In a small chemical pump the motor turns a cup of magnets, the impeller follows inside, and this piece keeps the liquid between them at about 1.1 bar; a drone has two pumps, so 40,000 are needed a year. Measured from the pump body's face toward the motor, the body seals with a 48 x 2 mm O-ring and has four M4 holes on a 46 mm square; the cup, 26.4 mm inside and 35 mm outside, spins from 4 mm outward, with its floor at 24 mm. The impeller's magnet is 21 mm across and ends at 14.3 mm, its hub ends at 15.8 mm, and its fixed ceramic spindle, 5 mm with a flat 2 mm off the axis, must be held from here, while a vane in the pump body stops it from sliding out; the motor's housing has a 40.05 mm bore that has to run true with the spindle.

The wall stands between two sets of magnets, so it must be thin and must not conduct: a metal can would heat up with eddy currents. I mould it in PP-GF30, which also stands the chemicals. The wall is about 1.5 mm thick and leaves roughly 0.5 mm on either side. At 1.1 bar it is stressed by only 0.11 x 11.2/1.5 = 0.8 MPa. The flat end, 1.6 mm thick, bends and sees more, about 0.75 x 0.11 x (11/1.6)^2 = 3.9 MPa, which is still little for PP-GF30.

The closed end carries an inner boss that grips the spindle over 5.4 mm, with a flat that keeps it from turning. The flange, 55 mm square and 2.5 mm thick, covers the O-ring.

To line up the two magnets, a low ring of 39.9 mm rises from the flange into the housing's bore. It is 2.6 mm high and clears the spinning cup by 0.86 mm. Spindle seat and ring come from one mould, so they stay true to each other.

CAD program (OpenSCAD, mm):

```openscad
// Pump can. Closes the volute; the magnets drive through its wall, and a ring centres it in the motor's bore. Along z, which points to the motor; the pump body's face is at z = 84

$fn = 96;
eps = 0.01;

CLEAR_M4 = 4.5;
VOLUTE_X = 84;

PUMP_BOLTS = [for (p = [[-1, -1], [1, -1], [1, 1], [-1, 1]]) 23 * p];
CAN_FLANGE = 27.5;
CAN_T = 2.5;
CAN_END = VOLUTE_X + 23;
SPINDLE_FLAT = 2;

module flange() {
    translate([0, 0, VOLUTE_X])
        linear_extrude(CAN_T)
            offset(r = 4)
                square(2 * (CAN_FLANGE - 4), center = true);
}

module can() {
    h = CAN_END - VOLUTE_X;
    translate([0, 0, VOLUTE_X])
        cylinder(h = h, r1 = 25.4 / 2, r2 = 25.4 / 2 - h * tan(0.6));
}

module centring_ring() {
    translate([0, 0, VOLUTE_X + CAN_T])
        rotate_extrude()
            polygon([[18.3, -eps], [19.95, -eps], [19.95, 2], [19.6, 2.6], [18.4, 2.6], [18.3, 0]]);
}

// The can's inside, around the socket of the spindle
module cavity() {
    rotate_extrude()
        polygon([
            [0, VOLUTE_X - eps], [11.2, VOLUTE_X - eps], [11.2, VOLUTE_X],
            [11, CAN_END - 1.6], [4.5, CAN_END - 1.6], [4.4, CAN_END - 7],
            [2.48, CAN_END - 7], [2.48, CAN_END - 1.6], [0, CAN_END - 1.6]
        ]);
}

module spindle_flat() {
    translate([SPINDLE_FLAT, -2, CAN_END - 7])
        cube([3 - SPINDLE_FLAT, 4, 7 - 1.6 + eps]);
}

module bolt_holes() {
    for (p = PUMP_BOLTS)
        translate([p.x, p.y, VOLUTE_X - eps])
            cylinder(h = CAN_T + 2 * eps, d = CLEAR_M4);
}

union() {
    difference() {
        union() {
            flange();
            can();
            centring_ring();
        }
        cavity();
        bolt_holes();
    }
    spindle_flat();
}
```
